- Cools the oil of a sealed 500 kVA transformer and closes one long side of its tank.
- Datum: the middle of the tank wall's opening, on the wall's outer face. The opening is 1079 mm wide and 756 mm high.
- Heat to shed: about 2.7 kW, this side's share of 6.25 kW. Oil circulates inside and air rises outside, both by convection.
- The tank has no expansion vessel, so this wall must give as the warm oil swells. Pressure reaches 0.3 bar above the oil's own head.
- A 40 x 3 mm strap ties the outer edges of the fins together, 335 mm above the datum.
- Room: 590 mm to each side, 400 mm up to a steel belt, 425 mm down to an earth stud, and 300 mm outward, beyond which 11 kV cables rise.
- The air is damp outdoor air. Quantity: 240 a year.

A flat sheet over this opening has 0.8 m² and could not shed 2.7 kW. I fold the wall into 22 upright fins, each 220 mm deep and 750 mm high. Their faces give 22 x 2 x 0.22 x 0.75 = 7.3 m², so each square metre passes 370 W.

The wall is folded from one coil of 1.21 mm DC01, so there is no seam along the fins. Only their ends are welded shut. It is painted after it is welded to the tank. DC01 takes the tight folds, and sheet this thin lets the fin faces flex as the oil swells.

Inside each fin is a 7 mm gap for oil. At a pitch of 50 mm, 40.6 mm remain between fins for the rising air.

The flat border is 25 mm wide at the sides and 15 mm above and below. The sheet measures 1109 x 780 mm, so it laps the tank wall by 15 and 12 mm for the weld.

The part in CadQuery (millimetres):

```python
"""Side fin wall. z = 0 is the sheet's lower edge, 390 mm below the datum; y = 0 is the tank wall's outer face, and the fins point to +y."""

import cadquery as cq

FIN_T = 1.21
FIN_GAP = 7
FIN_PITCH = 50
FIN_H = 780
FIN_END = 25
FIN_RIM = 15
SIDE_FINS = (22, 220)


def fin_wall_width(count):
    return 2 * FIN_END + (count - 1) * FIN_PITCH + FIN_GAP + 2 * FIN_T


def make_fin_wall(count, depth):
    return (
        cq.Workplane("XZ", origin=(0, 0, FIN_H / 2))
        .rect(fin_wall_width(count), FIN_H)
        .extrude(-FIN_T)
        .rarray(FIN_PITCH, 1, count, 1)
        .rect(FIN_GAP + 2 * FIN_T, FIN_H - 2 * FIN_RIM)
        .extrude(-depth)
        .rarray(FIN_PITCH, 1, count, 1)
        .rect(FIN_GAP, FIN_H - 2 * (FIN_RIM + FIN_T))
        .cutBlind(-(depth - FIN_T))
    )


result = make_fin_wall(*SIDE_FINS)
```
